Insulation is needed between the copper and the steel in each stator slot of a 480 V motor. The core is 110 mm long and has 24 slots. Each slot has a round bottom of 3.15 mm radius and two straight flanks, 8.2 mm long, that close in to 4.1 mm apart on the bore side. There a 2 mm mouth opens to the rotor.

112 enamelled wires of 0.53 mm go into every slot through its open side, and a separate cap then shuts it, with its legs inside your part. The wires turn sideways beyond the core; coil ends may reach 24 mm from its faces. Everything is impregnated afterwards and runs in oil above 100 °C. The winding's insulation is rated for 155 °C. With 1,000 motors a year, that makes 24,000 pieces.

The job is to keep 480 V off the steel while taking little room from the copper. Aramid paper stands 155 °C and hot oil, and it soaks up the impregnating resin. Each piece is cut flat, about 27 × 116 mm, and bent to the slot.

The paper is 0.25 mm thick. Along the round bottom and both flanks it fills some 26.7 × 0.25 = 6.7 mm² of a slot of about 60 mm². The wires need 112 × 0.22 = 25 mm², so less than half the slot is copper and the coils can still be drawn in.

The liner follows the slot's round bottom and runs up the full 8.2 mm of each flank, so no steel is bare beside the wires and the cap has something to lap. It stays open toward the mouth. At 116 mm it stands 3 mm out of the core at each end, so the wires bend over paper and not over the edge of the steel.

CAD program (build123d, mm):

```python
"""Slot liner."""

from math import cos, radians, sin
from build123d import *

STACK_L = 110
SLOTS = 24
SLOT_R = 3.15
SLOT_FLANK = 8.2
LINER_T = 0.25
CUFF = 3


def polar(r, angle):
    return r * cos(radians(angle)), r * sin(radians(angle))


def slot_face(r, length=SLOT_FLANK, count=SLOTS):
    """A pear-shaped slot between parallel teeth, about the middle of its round bottom; it narrows toward -x."""
    lean = 180 / count
    x, y = polar(r, 90 + lean)
    dx, dy = polar(length, 180 + lean)
    with BuildSketch() as slot:
        with BuildLine():
            ThreePointArc((x, -y), (r, 0), (x, y))
            Polyline((x, y), (x + dx, y + dy), (x + dx, -y - dy), (x, -y))
        make_face()
    return slot.sketch


outer, inner = slot_face(SLOT_R), slot_face(SLOT_R - LINER_T, SLOT_FLANK + 1)
with BuildPart() as liner:
    with BuildSketch():
        add(outer)
        add(inner, mode=Mode.SUBTRACT)
    extrude(amount=STACK_L / 2 + CUFF, both=True)

result = liner.part
```
